This gear drives one rotor of a toy quadcopter at up to 5,200 rpm with 6.5 mN m while the rotor pulls up with 0.55 N, and 400,000 are needed a year. On the rotor's axis, with z = 0 on the bearing's upper face, it is pressed onto a steel shaft that is 1.96 mm across and knurled up to z = 4.4, then 1.84 mm up to 7.6; the rotor's socket, 4.3 mm round with flats 3.6 mm apart, opens at z = 5 with a lead-in 0.25 mm wider all round and 0.4 mm deep, and is 7.25 mm deep in all, and a 1.4 mm tapping screw comes down through it to z = 8.3. The driving pinion has 11 teeth of module 0.3, 20 degrees and profile shift +0.4, stands 13.35 mm away, covers z = -0.4 to 3.4, with full teeth up to 2.7, and slides into mesh from below, all inside a guard whose floor lies at z = -0.5: a ring of 26 mm bore that opens into a bay round the pinion.

The centres fix the teeth: 2 x 13.35 / 0.3 - 11 = 78, with a profile shift of -0.4 to balance the pinion's. I thin the teeth by 0.08 mm for backlash and bevel their lower ends by 0.3 mm, where the pinion enters. The tooth force is only 6.5 / 11.7 = 0.56 N, so a 2 mm face in moulded acetal is ample and runs without grease.

A sleeve, 4.2 mm round and 3.5 mm across its flats, takes torque straight into the rotor. The press fit on the shaft then carries little more than lift. Its bore is 1.88 mm and runs 0.4 mm past the shaft's end, so the shaft never bottoms. Above that a 1.1 mm pilot gives the screw 3.4 mm of hold. The sleeve is 6.7 mm long, which leaves room in the socket for the gate mark on its end.

The web is 1.2 mm thick, and six 4.4 mm holes take out about 0.15 g.

The part in CadQuery (millimetres):

```python
"""Main gear, sleeve up. Here z = 0 is the lower end of the teeth, 0.1 mm below the bearing's upper face."""

import math
import cadquery as cq

PARTING_Z = 26  # height of the guard ring's floor in the whole quadcopter; GEAR_Z is that of the teeth's lower end
MODULE, PRESSURE_ANGLE = 0.3, 20
GEAR_TEETH = 78
PROFILE_SHIFT, DEDENDUM, BACKLASH = 0.4, 1.4, 0.08  # the backlash comes off the gear's teeth, so that the pinion's keep their full height
GEAR_LEAD_IN = 0.3
GEAR_Z, GEAR_FACE, GEAR_WEB, GEAR_RECESS_D = 26.4, 2, 1.2, 20
GEAR_HOLES, GEAR_HOLE_D, GEAR_HOLE_CIRCLE, GEAR_HOLE_ANGLE = 6, 4.4, 14.4, 23
GEAR_HUB_D, GEAR_HUB_H, GEAR_BOSS_D = 5.4, 5.1, 4.2
SLEEVE_D = 4.2
SLEEVE_FLATS = 3.5
SLEEVE_H = 6.7
SLEEVE_ROOT = 0.25
BUSH_FLANGE_H = 0.5
SHAFT_KNURL = 4.4
SHAFT_GRIP_D = 1.88
SHAFT_PILOT = 3.2
SHAFT_ROOM = 0.4  # over the shaft's end in the gear's bore, so that its length doesn't set the end play
PILOT_D = 1.1


def turned(profile):
    """(radius, z) points turned about z."""
    return cq.Workplane("XZ").polyline(profile).close().revolve(360, (0, 0), (0, 1))


def gear_outline(teeth, shift, backlash):
    """Involute teeth, the first on +x."""
    alpha = math.radians(PRESSURE_ANGLE)
    pitch = MODULE * teeth / 2
    base, tip, root = pitch * math.cos(alpha), pitch + MODULE * (1 + shift), pitch - MODULE * (DEDENDUM - shift)
    thick = MODULE * (math.pi / 2 + 2 * shift * math.tan(alpha)) - backlash
    involute = lambda a: math.tan(a) - a
    half = lambda r: thick / (2 * pitch) + involute(alpha) - involute(math.acos(base / r))
    at = lambda r, a: (r * math.cos(a), r * math.sin(a))
    middle = (root + tip) / 2
    outline = cq.Workplane("XY").moveTo(*at(root, -half(root)))
    for k in range(teeth):
        a = 2 * math.pi * k / teeth
        if k > 0:
            outline = outline.lineTo(*at(root, a - half(root)))
        outline = (
            outline.threePointArc(at(middle, a - half(middle)), at(tip, a - half(tip)))
            .lineTo(*at(tip, a + half(tip)))
            .threePointArc(at(middle, a + half(middle)), at(root, a + half(root)))
        )
    return outline.close()


def tooth_bevel(teeth, shift, z, depth):
    """What is taken off the ends of the teeth at height z: nothing at their roots, and depth at their tips."""
    root, whole = MODULE * (teeth / 2 + shift - DEDENDUM), MODULE * (1 + DEDENDUM)
    return turned([(root + 0.1, z), (root + 2 * whole - 0.1, z), (root + 2 * whole - 0.1, z + 2 * depth)])


floor, top = PARTING_Z + BUSH_FLANGE_H - GEAR_Z, GEAR_HUB_H + SLEEVE_H


def gear_bore():
    r = SHAFT_GRIP_D / 2
    shoulder = floor + SHAFT_KNURL + SHAFT_PILOT + SHAFT_ROOM
    return turned([
        (0, floor), (r + 0.3, floor), (r, floor + 0.3), (r, shoulder),
        (PILOT_D / 2, shoulder), (PILOT_D / 2, top), (0, top),
    ])


recess = turned([
    (0, 0), (GEAR_RECESS_D / 2 + 0.1, 0),
    (GEAR_RECESS_D / 2, GEAR_FACE - GEAR_WEB), (0, GEAR_FACE - GEAR_WEB),
])

hub = GEAR_HUB_D / 2
hub_body = (
    cq.Workplane("XZ")
    .moveTo(hub + 1.5, GEAR_FACE)
    .radiusArc((hub + 0.05, GEAR_FACE + 1.4), 1.5)
    .lineTo(hub, GEAR_HUB_H)
    .lineTo(0, GEAR_HUB_H)
    .lineTo(0, floor)
    .lineTo(GEAR_BOSS_D / 2, floor)
    .lineTo(GEAR_BOSS_D / 2 + 0.1, GEAR_FACE - 0.5)
    .close()
    .revolve(360, (0, 0), (0, 1))
)

sleeve = (
    cq.Workplane("XY", origin=(0, 0, GEAR_HUB_H))
    .circle(SLEEVE_D / 2)
    .extrude(SLEEVE_H)
    .intersect(cq.Workplane("XY").box(2 * SLEEVE_D, SLEEVE_FLATS, 4 * top))
    .faces(">Z")
    .edges()
    .chamfer(0.3)
)

holes = (
    cq.Workplane("XY")
    .polarArray(GEAR_HOLE_CIRCLE / 2, GEAR_HOLE_ANGLE, 360, GEAR_HOLES)
    .circle(GEAR_HOLE_D / 2)
    .extrude(GEAR_HUB_H)
)

gear = (
    gear_outline(GEAR_TEETH, -PROFILE_SHIFT, BACKLASH)
    .extrude(GEAR_FACE)
    .cut(tooth_bevel(GEAR_TEETH, -PROFILE_SHIFT, 0, GEAR_LEAD_IN))
    .cut(recess)
    .union(hub_body)
    .union(sleeve)
)
hub_top = gear.faces("|Z").faces(">Z[-2]").val()
gear = gear.newObject(hub_top.innerWires()[0].Edges()).fillet(SLEEVE_ROOT)

result = gear.cut(holes).cut(gear_bore())
```
